- Rear wall of a humanoid's chest frame. It carries both shoulders and the hoist's eyes.
- Datum: top of the deck it stands on, at the body's middle; x sideways, z up.
- Deck: three M4 screws from below at x = 0 and ±85.
- Shoulder mounts on its front: M5 holes at (±123, 82) and (±117.7, 141.8). Each arm's 90 N m puts about 0.9 kN upright on the plate.
- Neck base: M4 at (±28, 173).
- Lifting posts on its back: M8 at (±98, 147). Each takes 360 N upward, 46 mm behind the plate.
- Two 50 mm fans at (±26, 48) blow forward through it.
- A computer on its front, M3 at (±52.5, 117); a speaker on its back, M3 at (±29.5, 105); five M3 points for the back cover.
- The leads of the fans, the speaker and a camera behind the plate pass through it, between the fans and the shoulders.
- Room: 280 × 185 mm.
- 100 a year.

Apart from the deck, everything here bolts to one of two flat faces, so the part stays a flat plate. A laser cuts outline, fan openings and windows from 6061 sheet. The small holes are then drilled and tapped in a jig, and the plate is anodised.

The thickness is 8 mm. The deck's M4 screws enter the lower edge, and 8 mm leaves 2 mm of metal on each side of their threads. It also stiffens the plate where the posts pry: 360 N × 46 mm is 16.6 N m at each eye.

The plate is widest, 260 mm, at the shoulder mounts and steps in at the top to the neck. Two windows of 28 × 80 mm between the fans and the shoulders let the leads through and save weight. The fan openings are 46 mm, nearly the fans' full bore, so the plate hardly throttles them.

The part in OpenSCAD (millimetres):

```openscad
/* Rear chest plate. The origin is on the floor under the body's middle, so the deck's top is at z = 1245; the plate's back faces +y. */

$fn = 96;
eps = 0.5;

SHOULDER = [213, 8, 1365];  // centre of the roll axis
SHOULDER_REACH = 74;  // from the pitch flange to the roll axis
SHOULDER_TILT = 5;  // the pitch axis rises outward
PITCH = 0.7;  // M4
CLEARANCE = [[4, 4.5], [5, 5.5], [8, 9]];

PLATE = 8;
DECK_Z = 1245;
BAY_X = 102;
CHEST_Y = SHOULDER[1] + 50;  // inner face of the plate
TOP_Z = 1424;
CHEST_BOLT = 4;
CHEST_THREAD = 7.5;  // depth of the full thread
AI_MODULE = 96;  // width
AI_Z = 1362;
SPEAKER = 50;  // width
SPEAKER_Z = 1350;
FAN_Z = 1293;
EYE_AT = [98, 1392];
BACK_SCREWS = [[-107, 1265], [107, 1265], [-104, 1369], [104, 1369], [0, 1403]];

function unit(v) = v / norm(v);

// The right half of a symmetric outline, completed by its mirror image.
function both(points) = [
    each points,
    for (i = [len(points) - 1 : -1 : 0]) [-points[i][0], points[i][1], points[i][2]]
];

function xy(p) = [p[0], p[1]];

// The points of a corner (u, v, radius) between its neighbours.
function corner(before, p, after) =
    p[2] == 0 ? [xy(p)] :
    let (
        back = unit(xy(before) - xy(p)),
        on = unit(xy(after) - xy(p)),
        half = acos(back * on) / 2,
        centre = xy(p) + unit(back + on) * p[2] / sin(half),
        start = xy(p) + back * p[2] / tan(half) - centre,
        first = atan2(start[1], start[0]),
        sweep = (180 - 2 * half) * sign(back[1] * on[0] - back[0] * on[1]),
        n = ceil(abs(sweep) * $fn / 360)
    )
    [for (i = [0 : n]) centre + p[2] * [cos(first + sweep * i / n), sin(first + sweep * i / n)]];

module outline(corners) {
    n = len(corners);
    polygon([for (i = [0 : n - 1]) each corner(corners[(i + n - 1) % n], corners[i], corners[(i + 1) % n])]);
}

module rounded(u0, u1, v0, v1, radius) {
    offset(r = radius) offset(delta = -radius)
        translate([u0, v0]) square([u1 - u0, v1 - v0]);
}

module hole(at, d) {
    translate(at) circle(d = d);
}

module shoulder_holes() {
    translate([SHOULDER[0], SHOULDER[2]]) rotate(SHOULDER_TILT)
        for (z = [-30, 30]) hole([-SHOULDER_REACH - 19, z], lookup(5, CLEARANCE));
}

module fan_holes() {
    for (x = [-26, 26]) translate([x, FAN_Z]) {
        circle(d = 46);
        hole([20, -20], 3);
        hole([-20, 20], 3);
    }
}

// The plate seen from the front, x and z drawn as x and y.
module profile() {
    difference() {
        outline(both([
            [BAY_X + 10, DECK_Z, 0],
            [130, 1320, 20],
            [124, 1402, 8],
            [50, 1408, 20],
            [40, TOP_Z, 4]
        ]));
        for (x = [-96, 68]) rounded(x, x + 28, 1275, 1355, 10);

        shoulder_holes();
        mirror([1, 0]) shoulder_holes();
        for (x = [-28, 28]) hole([x, TOP_Z - 6], lookup(4, CLEARANCE));

        fan_holes();
        for (s = [1, -1]) {
            hole([s * (AI_MODULE / 2 + 4.5), AI_Z], 3);
            hole([s * (SPEAKER / 2 + 4.5), SPEAKER_Z], 3);
            hole([s * EYE_AT[0], EYE_AT[1]], lookup(8, CLEARANCE));
        }
        for (p = BACK_SCREWS) hole(p, 3);
    }
}

// The thread, and above it the tap drill's hole.
module tapped() {
    translate([0, 0, -eps]) {
        cylinder(d = CHEST_BOLT, h = CHEST_THREAD + eps);
        cylinder(d = CHEST_BOLT - PITCH, h = CHEST_THREAD + 2 * PITCH + eps);
    }
}

difference() {
    translate([0, CHEST_Y + PLATE, 0]) rotate([90, 0, 0])
        linear_extrude(PLATE) profile();
    for (x = [-85, 0, 85])
        translate([x, CHEST_Y + PLATE / 2, DECK_Z]) tapped();
}
```
